- Joins a ball screw that doesn't turn to the front plate of a slide. The screw must find its own centre in both directions before it is clamped, and must not twist afterwards.
- Datum: screw axis at the plate's rear face.
- Plate: slot 15 wide, 9.1 high, 2.5 deep, corner radius 1.6, with a 5.5 hole for the bolt.
- Screw: end 8 across, with two upright flats 7 apart and 2.2 long. Its end face lies 1 inside the slot. An M5 bolt from the front pulls it tight.
- Behind: a rubber stop washer, 14 outside, needs a face to push on 1 behind the plate.
- Load: 400 N thrust at peak, 940 N in a crash, 0.17 N m of twist.
- Quantity: 1,500 a year.

Two sliding fits at right angles give the freedom. The block is 14 x 9 mm, so in the slot it has 0.5 mm to either side, more than the 0.25 mm that the plate's hole leaves the bolt, but only 0.05 mm up and down. Its rear has a groove, 7.1 mm wide and open at top and bottom, in which the screw's flats slide up and down. The 5.3 mm bolt hole allows 0.15 mm each way there. Once the bolt is tight everything is clamped, and slot and groove still stop the twist.

The thickness is 3.5 mm: 2.5 mm fills the slot and 1 mm stands out to meet the stop washer. The groove is 2 mm deep and leaves a 1.5 mm floor between screw and plate. In a crash the screw's end presses on it with 940 N / 26 mm² = 36 MPa, which stainless 303 takes easily.

The block is milled from flat bar in two set-ups and passivated.

The model, in FreeCAD:

```python
"""Rod adapter. It slides in the plate's slot, and its groove lies crosswise: the screw can centre itself before it is clamped, but can't turn.

The origin is on the screw axis at the slot's floor, 2.5 in front of the plate's rear face; z points forward and y up.
Names that end in _X are places along the axis, counted from the plate's front face."""

import FreeCAD as App
import Part
from FreeCAD import Vector

OVERTRAVEL = 1
NOSE_X = -14
PLATE_T = 10
KEY_DEPTH = 2.5
KEY_R = 1.6
SCREW_X = -9
BUFFER_T = 2
ADAPTER_W, ADAPTER_H, GROOVE_W, ADAPTER_HOLE = 14, 9, 7.1, 5.3
ADAPTER_X = KEY_DEPTH - PLATE_T
ADAPTER_L = ADAPTER_X - (NOSE_X + OVERTRAVEL + BUFFER_T)

adapter = Part.makeBox(ADAPTER_W, ADAPTER_H, ADAPTER_L, Vector(-ADAPTER_W / 2, -ADAPTER_H / 2, -ADAPTER_L))
adapter = adapter.makeFillet(KEY_R, [e for e in adapter.Edges if e.BoundBox.ZLength > ADAPTER_L / 2])
hole = Part.makeCylinder(ADAPTER_HOLE / 2, ADAPTER_L + 2, Vector(0, 0, -ADAPTER_L - 1))
groove = Part.makeBox(GROOVE_W, ADAPTER_H, ADAPTER_L,
                      Vector(-GROOVE_W / 2, -ADAPTER_H / 2, SCREW_X - ADAPTER_X - ADAPTER_L))
adapter = adapter.cut(hole).cut(groove)

result = adapter.removeSplitter()
Part.show(result)
```
